Job: lead the landing load from the front leg bow into the drone's two longerons.

The datum is the middle of the bow's upper face. The bow is a flat bar there, 80 mm wide fore and aft, running out to both sides, and is held by four M6 bolts on a 44 x 38 mm pattern (44 across). Their tapped plate lies on your part, is 60 mm across and 66 mm lengthwise, and is bonded down.

The longerons run lengthwise at x ±75. They are box sections 20 wide and 30 high, their tops 76 above the datum. A tray lies on them and can be slotted. The hull's walls stand about 165 mm from the middle at the longerons' tops and 130 mm at 12 mm above the datum; bond to them. The lidar's lead, 3 mm thick, runs lengthwise at x -28, 40 mm above the datum, and needs a way through.

At 3 g the bow pushes up with 1.5 kN. Landing on one foot, it also pulls down on the other side. 100 a year.

A channel does this with one flat blank and two folds: a floor for the bow and two uprights that reach both longerons. I choose 3 mm 5052-H32, because it folds without cracking at a 3 mm inside radius.

The channel is 78 mm wide, so the floor takes the 66 mm nut plate between the bends. The floor runs to x ±78. A loaded bow bears on those edges, almost straight below the longerons at ±75, which keeps bending in the floor small.

Each upright surrounds the longerons completely. Ears 36 mm wide close the openings 7 mm above their tops, so a downward pull after a one-footed landing does not hang on glue alone. The frame is slid on from the longerons' end and bonded.

Outside the floor the uprights widen to the hull's walls. Two 40 mm holes in each save mass, and the one at x -28 lets the lidar's lead through.

The part in build123d (millimetres):

```python
"""Front gear frame. x runs to the left, y aft and z up from the ground: the brief's datum is at (0, 0, 312).
POD and GEAR_Y give y along the whole drone."""

import math
from functools import cache
from build123d import *

def corners(a, b):
    return [(i * a / 2, j * b / 2) for i in (1, -1) for j in (1, -1)]


BOND = 0.1
CLEAR = {3: 3.4, 4: 4.5, 5: 5.5, 6: 6.6, 8: 9}  # clearance holes, ISO 273
POD_MID, POD_WALL = 443, 1.5  # height of the widest line, where hull and canopy meet
POD_FULL = {1: 2.3, -1: 2.85}  # fullness of the section above and below it; 2 is an ellipse
POD_PAST = {1: 0.08, -1: 0.14}
POD = [  # y, half width, height above the widest line, depth below it
    (-1120, 15, 13, 19), (-1100, 58, 40, 42), (-1050, 103, 86, 66), (-960, 147, 147, 95), (-840, 179, 211, 120),
    (-700, 195, 256, 138), (-560, 191, 269, 147), (-400, 178, 264, 151), (-226, 167, 253, 152), (0, 159, 240, 151),
    (200, 152, 226, 151), (345, 146, 212, 147), (432, 134, 198, 118)]
NOSE_Y = POD[0][0]
GEAR_Y = (-347, 312)
GEAR_TOP = 312
LONGERON_X = 75
LONGERON = (20, 30, 1.5)
DECK_Z = 388
CHANNEL_W, CHANNEL_HALF, CHANNEL_T, GEAR_BOLTS = 78, 78, 3, corners(44, 38)  # the gear frames
GEAR_EAR = (36, 7)


def through(rows, x, scale=lambda v: v):
    """The sizes at x, on smooth curves that pass through the rows and never overshoot them."""
    at, t = [scale(r[0]) for r in rows], scale(x)
    k = max(0, min(sum(a <= t for a in at) - 1, len(rows) - 2))
    h, f, sizes = at[k + 1] - at[k], (t - at[k]) / (at[k + 1] - at[k]), []
    for column in list(zip(*rows))[1:]:
        rates = [(b - a) / (q - p) for a, b, p, q in zip(column, column[1:], at, at[1:])]
        slopes = [rates[0], *(2 * a * b / (a + b) if a * b > 0 else 0 for a, b in zip(rates, rates[1:])), rates[-1]]
        sizes.append((1 - f) ** 2 * ((1 + 2 * f) * column[k] + f * h * slopes[k]) + f * f * ((3 - 2 * f) * column[k + 1] + (f - 1) * h * slopes[k + 1]))
    return sizes


def spread(a, b, count):
    return [a + (b - a) * k / (count - 1) for k in range(count)]


def outline(*runs):
    """A closed wire: a spline through each list of points, and straight lines between the lists and to single points."""
    runs = [[Vector(p) for p in r] if isinstance(r, list) else [Vector(r)] for r in runs]
    edges = []
    for run, following in zip(runs, runs[1:] + runs[:1]):
        if len(run) > 1:
            edges.append(Edge.make_spline(run, parameters=[float(k) for k in range(len(run))]))
        if (run[-1] - following[0]).length > 1e-6:
            edges.append(Edge.make_line(run[-1], following[0]))
    return Wire(edges)


def superellipse(share, full):
    return max(1 - abs(share) ** full, 0) ** (1 / full)


def arch(half, high, full, past=0.0):
    """A superellipse from (half, 0) over (0, high) to (-half, 0). It begins the share past above its widest point."""
    wide = superellipse(past, full)
    turns = [(math.cos(a), math.sin(a)) for a in spread(math.atan2(past, wide), math.atan2(past, -wide), 21)]
    return [(half * c / r / wide, high * (s / r - past) / (1 - past)) for c, s in turns for r in [(abs(c) ** full + abs(s) ** full) ** (1 / full)]]


def pin(start, way, d, length, mode=Mode.ADD):
    """A cylinder from a point along a direction."""
    with Locations(Plane(start, z_dir=way).location):
        return Cylinder(d / 2, length, align=(Align.CENTER, Align.CENTER, Align.MIN), mode=mode)


def drill(start, way, d, depth):
    return pin(start, way, d, depth, Mode.SUBTRACT)


def holes(places, d):
    with Locations(*places):
        Circle(d / 2, mode=Mode.SUBTRACT)


def notch(x, y, radius=0, mode=Mode.SUBTRACT):
    """A rectangle between the given limits, cut from the sketch."""
    with Locations((sum(x) / 2, sum(y) / 2)):
        size = abs(x[1] - x[0]), abs(y[1] - y[0])
        return RectangleRounded(*size, radius, mode=mode) if radius else Rectangle(*size, mode=mode)


Y = Vector(0, 1, 0)
Z = Vector(0, 0, 1)
FAR = 3000


def from_nose(y):
    return math.sqrt(max(y - NOSE_Y + 1.5, 0))


@cache
def pod_row(y, wall=0.0):
    """Half width, height and depth at y, wall inside the outer surface."""
    if not wall:
        return through(POD, y, from_nose)
    rows = [[v - wall * math.cos(a) for v in through(POD, y + wall * math.sin(a), from_nose)] for a in spread(-1.5, 1.5, 13)]
    return [min(column) for column in zip(*rows)]


def pod_frame(y, thickness, top=None):
    """The outline of a frame that is bonded in at y, with the longerons' holes."""
    half, high, deep = map(min, *(pod_row(y + dy, POD_WALL + 1.2 * BOND) for dy in (-thickness / 2, thickness / 2)))
    with BuildSketch() as frame:
        add(Face(outline([(x, POD_MID + z) for x, z in arch(half, high, POD_FULL[1], POD_PAST[1])], [(-x, POD_MID - z) for x, z in arch(half, deep, POD_FULL[-1], POD_PAST[-1])])))
        if top:
            notch((-FAR, FAR), (top, FAR))
        for x in (LONGERON_X, -LONGERON_X):
            notch((x - LONGERON[0] / 2 - BOND, x + LONGERON[0] / 2 + BOND), (DECK_Z - LONGERON[1] - BOND, DECK_Z + BOND))
    return frame.sketch


def gear_flange(y):
    """A gear frame's upright, from the top of its bend."""
    with BuildSketch() as flange:
        add(pod_frame(y, CHANNEL_T, DECK_Z + GEAR_EAR[1]))
        inner, outer = (LONGERON_X + side * GEAR_EAR[0] / 2 for side in (-1, 1))
        for x in ((-FAR, -outer), (-inner, inner), (outer, FAR)):
            notch(x, (DECK_Z - 0.5, FAR), 2)
        notch((-FAR, FAR), (0, GEAR_TOP + 12))
        notch((-CHANNEL_HALF, CHANNEL_HALF), (GEAR_TOP + 2 * CHANNEL_T, GEAR_TOP + 13), mode=Mode.ADD)
        holes([(x, 356) for x in (28, -28)], 40)
    return flange.sketch


y = GEAR_Y[0]

with BuildPart() as frame:
    with BuildSketch(Plane.YZ):
        notch((-CHANNEL_W / 2, CHANNEL_W / 2), (GEAR_TOP, DECK_Z), 2 * CHANNEL_T, Mode.ADD)
        notch((CHANNEL_T - CHANNEL_W / 2, CHANNEL_W / 2 - CHANNEL_T), (GEAR_TOP + CHANNEL_T, FAR), CHANNEL_T)
        notch((-FAR, FAR), (GEAR_TOP + 2 * CHANNEL_T, FAR))
    extrude(amount=CHANNEL_HALF, both=True)
    for side in (1, -1):
        dy = side * (CHANNEL_W - CHANNEL_T) / 2
        extrude(Plane.XZ.offset(-dy - CHANNEL_T / 2) * gear_flange(y + dy), amount=CHANNEL_T, dir=-Y)
    for x, dy in GEAR_BOLTS:
        drill((x, dy, GEAR_TOP), Z, CLEAR[6], CHANNEL_T)

result = frame.part
```
